Wanted: the upper half of a streamlined fairing round a drone's lift motor, four per aircraft, 480 a year.

Datum: motor axis x = 0, x outward along the arm; z = 0 is the arm's axis and the joint with the lower half. On that joint the outline is 33 wide at x = -80, 86 at x = 0, and closes near x = 56.

The arm is a 30 mm tube that ends at x = -45. The motor's bell, 68 across, spins between z = 0 and 29, and the propeller's hub starts at z = 34. The motor needs cooling air.

Fixing points: an M3 thread under the tube's top at x = -68, with the screw's head seated at z = 17, and a boss on the lower half at x = 46 for a 2.9 tapping screw, seated at z = 3. It flies in sun and dust and carries only air loads. Crews remove it to reach the motor.

A thin double-curved shell with a boss and a screw well suits printing in PA12, which needs no tool and no draft. It is painted, and the wall is 1.5 mm.

The roof would rise to z = 32 over the motor's axis, but the bell's opening takes that crown away. The rim that is left lies between z = 26.6 and 29, so the bell stands up to 2.4 mm proud of it, and the hub still clears it by 5 mm. A round opening of 71 mm leaves 1.5 mm round the bell, and air passes through that ring.

At the rear a 30.2 mm half-bore sits on the tube, and the M3 screw's head lies in a 6.2 mm counterbore.

The front screw lands where the nose is already low. It gets an 8.5 mm boss, tied to the nose by a 6 mm web so that it does not stand alone on a thin wall. The well above it would leave a feather edge in front, so I cut that lip off blunt at z = 9.5.

The part in build123d (millimetres):

```python
"""Pod top."""

import math
from bisect import bisect
from build123d import *

SHELL = 1.5  # wall of the fuselage and of printed covers
CLEAR = {2: 2.4, 2.2: 2.7, 2.5: 2.7, 2.9: 3.4, 3: 3.4, 4: 4.5, 5: 5.5}  # clearance hole of each screw
PILOT = {2.2: 1.75, 2.9: 2.3}  # hole for each tapping screw
HULL = ((-1052, 15, 241, 291, 266, 2.2), (-950, 26, 233, 297, 267, 2.3), (-820, 35, 224, 301, 264, 2.4), (-700, 44, 216, 316, 264, 2.5),
        (-550, 57, 206, 335, 266, 2.6), (-400, 70, 197, 351, 268, 2.7), (-240, 81, 187, 370, 272, 2.9), (-100, 86, 181, 391, 274, 3),
        (0, 86, 178, 395, 274, 3), (190, 83, 176, 374, 268, 3), (300, 74, 179, 354, 262, 2.8), (380, 62, 186, 334, 257, 2.6),
        (440, 48, 201, 311, 254, 2.3), (486, 31, 221, 283, 252, 2))
HULL_DRAFT = 3.5  # only for the fuselage, whose rows are in HULL; the pod has no draft
ARM_TUBE = (30, 27)
MOUNT_H = 28
MOUNT_T = 7
POD_SCREW_X = -68
POD_SEAT = 17
POD_NOSE_SCREW = (46, 3)
MOTOR_Z = MOUNT_T - MOUNT_H / 2
BELL_D = 68
POD = ((-80, 16.6, -16.6, 16.6, 0, 2), (-62, 19.5, -17.5, 19, 0, 2.1), (-45, 28, -18, 26, -2, 2.6), (-25, 39, -18, 31, -4, 3.5), (0, 43, -18, 32, -5, 4),
       (25, 39, -18, 31, -6, 3.5), (42, 27, -17, 22, -7, 2.6), (54, 13, -14, 3, -8, 2.2), (59, 4, -11, -5, -8, 2))
POD_VENT, POD_STATIONS = 40, 28
POD_NOSE_LIP = 9.5  # the front lip of the nose screw's well ends blunt
CUT, KEEP = Mode.SUBTRACT, Mode.INTERSECT
HERE = Location()
FAR = (-2000, 2000)


def span(size, middle=0):
    return middle - size / 2, middle + size / 2


def middle(limits):
    return (limits[0] + limits[1]) / 2


def block(x, y, z, mode=Mode.ADD, at=HERE):
    """A box between limits."""
    with Locations(at * Pos(middle(x), middle(y), middle(z))):
        Box(x[1] - x[0], y[1] - y[0], z[1] - z[0], mode=mode)


def posts(d, z, places=((0, 0),), mode=Mode.ADD, at=HERE):
    """Round bosses along z, between two heights."""
    with Locations(*[at * Pos(x, y, middle(z)) for x, y in places]):
        Cylinder(d / 2, abs(z[1] - z[0]), mode=mode)


def holes(d, z, places=((0, 0),), at=HERE):
    posts(d, z, places, CUT, at)


ALONG_X = Rot(0, 90, 0)


def eased(rows, x):
    """The row at x, on smooth curves through the given ones."""
    k = min(max(bisect([row[0] for row in rows], x) - 1, 0), len(rows) - 2)
    rate = lambda i: [(b - a) / (rows[i + 1][0] - rows[i][0]) for a, b in zip(rows[i], rows[i + 1])]
    slope = lambda i: [(p + q) / 2 for p, q in zip(rate(max(i - 1, 0)), rate(min(i, len(rows) - 2)))]
    h = rows[k + 1][0] - rows[k][0]
    t = (x - rows[k][0]) / h
    return [(1 + 2 * t) * (1 - t) ** 2 * a + t * (1 - t) ** 2 * h * p + t * t * (3 - 2 * t) * b + t * t * (t - 1) * h * q for a, b, p, q in zip(rows[k], rows[k + 1], slope(k), slope(k + 1))]


def on_body(rows, x, angle):
    """A point of the left side, at an angle above the widest line, and the normal there."""
    def at(x, angle):
        _, half, low, high, mid, n = eased(rows, x)
        c, s = math.cos(math.radians(angle)), math.sin(math.radians(angle))
        r = (abs(c) ** n + abs(s) ** n) ** (-1 / n)
        lean = math.tan(math.radians(HULL_DRAFT)) * half * r * c * (rows is HULL)
        return Vector(x, half * r * c, mid + ((high - mid if s > 0 else mid - low) - lean) * r * s)
    return at(x, angle), (at(x, angle + 0.2) - at(x, angle - 0.2)).cross(at(x + 0.5, angle) - at(x - 0.5, angle)).normalized()


def body_line(rows, x, inset, side=1):
    """Half of the section at x, from keel to spine, lying inset inside the outer face."""
    def at(angle):
        p, n = on_body(rows, x, angle)
        p -= Vector(0, n.Y, n.Z) * (inset / (n.Y ** 2 + n.Z ** 2))
        return Vector(x, side * p.Y * (abs(angle) < 90), p.Z)
    points = [at(15 * k - 90) for k in range(13)]
    ends = [(at(-87) - points[0]).normalized() * (points[1] - points[0]).length, (points[-1] - at(87)).normalized() * (points[-1] - points[-2]).length]
    return Edge.make_spline(points, ends, parameters=list(range(13)), scale=False)


def body_section(rows, x, inset):
    return Wire([body_line(rows, x, inset), body_line(rows, x, inset, -1)])


def stations(first, last, count):
    return [first + (last - first) * k / count for k in range(count + 1)]


def smooth_body(rows, inset=0, x=None, count=14):
    return Solid.make_loft([body_section(rows, at, inset) for at in stations(*(x or (rows[0][0], rows[-1][0])), count)])


def round_mount(x, r, turns):
    """Places round the motor mount's spigot, turned from the top."""
    return [Pos(x, 0, 0) * Rot(turn, 0, 0) * Pos(0, 0, r) for turn in turns]


POD_SCREWS = round_mount(POD_SCREW_X, POD_SEAT, (0, 180))
side = 1

x, seat = POD_NOSE_SCREW
with BuildPart() as hollow:
    add(smooth_body(POD, SHELL, (POD[1][0] + 4, POD[-2][0] - 3), POD_STATIONS))
    holes(8.5, FAR, [(x, 0)])
    block((x, POD[-1][0]), span(6), FAR, CUT)  # a web ties the screw's boss to the nose
with BuildPart() as pod:
    add(smooth_body(POD, count=POD_STATIONS))
    add(hollow.part, mode=CUT)
    holes(ARM_TUBE[0] + 0.2, (POD[0][0] - 1, POD[1][0] + 6), at=ALONG_X)
    holes(BELL_D + 3, (0, 50))
    holes(POD_VENT, (-30, MOTOR_Z))
    block(FAR, FAR, (0, 50) if side > 0 else (-50, 0), KEEP)
    holes(CLEAR[3], (-4, 0), at=POD_SCREWS[side < 0])
    holes(6.2, (0, 5), at=POD_SCREWS[side < 0])
    holes(CLEAR[2.9] if side > 0 else PILOT[2.9], (-8, seat), [(x, 0)])
    if side > 0:
        holes(6.2, (seat, 30), [(x, 0)])
        block((x, POD[-1][0]), span(6.2), (POD_NOSE_LIP, 30), CUT)

result = pod.part
```
